In a toy drone the battery plugs onto two flat brass blades that are soldered to the circuit board. Plugging must not strain the solder. This part holds the blades and passes the force to the frame.

Depths are below the underside of the board, which is screwed to the frame. This part hangs from it by the tails.
- The blades are 1.0 mm thick and stand 5 mm apart, centre to centre. Their upright tails are pressed in from below. They are 2.2 mm wide, narrow to 1.6 mm over the last 2.2 mm below the board, and go on through it. The blades themselves start at 8.3 mm and point toward the battery.
- The frame has a pocket that runs from 2.8 to 8.3 mm, open below and toward the battery. It measures 8.8 x 4.2 mm at its foot. At each end it has a groove 1.4 mm wide, making 11.2 mm across the grooves. The pocket widens upward, and the part goes in from above.
- The tails are soldered with the part in place.
- They carry 6.3 A.
- 300,000 a year.

Soldering decides the material. The tails carry iron heat straight into the holder, which would soften ABS. Glass-filled nylon stays stiff close to its melting point and insulates the two blades from each other.

The block is 8.6 x 4 mm and 8.3 mm high, so it fills the space between board and blades and grips the tails over their wide part, about 6 mm. A tongue 1.2 mm thick at each end, 11 mm across the pair, fits the grooves. The tongues matter when the battery is pulled out, because the pocket is open on that side. With bare tongues the solder would bear both forces first: at the pocket's foot the tongues have tapered to 1.06 mm in grooves of 1.4 mm, which leaves 0.17 mm on each side, and the front wall is as far away. So each tongue has an upright pointed rib on its front and rear faces, 0.25 mm high, which the groove pinches by 0.06 to 0.08 mm. The tongues then take push and pull without play. The ribs lead in over the lowest millimetre and run up to the board, so that the mould can draw them. The board's screws are tightened only after the part is pressed home, so that the board settles where the grooves hold it.

The slots are 1.0 x 2.14 mm for tails 2.2 mm wide, so the blades stay put until they are soldered. A blind core between the slots, open toward the board, evens out the walls to 0.9 to 1.3 mm and avoids sinks. The sides taper 0.5° downward, which eases both the mould and the push into the pocket.

CAD program (build123d, mm):

```python
"""Contact holder. Bears the heat of soldering. It lies between the blades and the flight board, and goes into the frame with them.

The board's underside is at z = 29.5 and the part's middle at x = 0, y = -11.9; the battery lies toward +y.
"""

import math
from build123d import *

def tan(degrees):
    return math.tan(math.radians(degrees))


WALL = 1.0
RIB_DRAFT = 0.7
CONTACT_X = 2.5
CONTACT_T = 1.0
CONTACT_Y = -11.9
CONTACT_W = 2.2
CONTACT_Z = (18.2, 21.2)
HOLDER = (8.6, 4)
HOLDER_TONGUE = (11, 1.2)
CONTACT_GRIP = 0.06
BOARD_Z = 29.5
TONGUE_RIBS = [(BOARD_Z, 0.85), (CONTACT_Z[1] + 1, 0.79), (CONTACT_Z[1], 0.5)]  # height, and the crests' distance from the tongue's middle; the last row leads in


def both_sides(*points):
    return [(s * x, y) for x, y in points for s in (1, -1)]


def level(z):
    return Plane.XY.offset(z)


def ribs(places, size, z0, z1, draft=RIB_DRAFT):
    """Oblong ribs or cores, of that size at z1 and growing toward their root at z0."""
    grow = 2 * abs(z1 - z0) * tan(draft)
    with BuildPart() as rib:
        with BuildSketch(level(z0)):
            with Locations(*places):
                Rectangle(size[0] + grow, size[1] + grow)
        extrude(amount=z1 - z0, taper=draft)
    return rib.part


def holder_plan(z, play=0.0):
    """The contacts' holder, with a tongue at each end."""
    with BuildSketch(level(z)) as plan:
        with Locations((0, CONTACT_Y)):
            for long, wide in (HOLDER, HOLDER_TONGUE):
                Rectangle(long + 2 * play, wide + 2 * play)
    return plan.sketch


def contact_slots(z0, z1, grow=0.0):
    return ribs(both_sides((CONTACT_X, CONTACT_Y)), (CONTACT_T + grow, CONTACT_W - CONTACT_GRIP + grow), z0, z1, draft=0)


def tongue_ribs():
    """Upright pointed ribs on the front and rear of each tongue, which the frame's grooves pinch."""
    with BuildPart() as pointed:
        for place in both_sides(((HOLDER[0] + HOLDER_TONGUE[0]) / 4, CONTACT_Y)):
            for z, crest in TONGUE_RIBS:
                with BuildSketch(level(z)):
                    with Locations(place):
                        Polygon((0.6 * crest, 0), (0, crest), (-0.6 * crest, 0), (0, -crest), align=None)
            loft(ruled=True)
    return pointed.part


with BuildPart() as holder:
    extrude(holder_plan(BOARD_Z), amount=CONTACT_Z[1] - BOARD_Z, taper=0.5)
    add(tongue_ribs())
    add(ribs([(0, CONTACT_Y)], (1.8, 1.9), BOARD_Z, CONTACT_Z[1] + WALL), mode=Mode.SUBTRACT)
    add(contact_slots(CONTACT_Z[1], BOARD_Z), mode=Mode.SUBTRACT)

result = holder.part
```
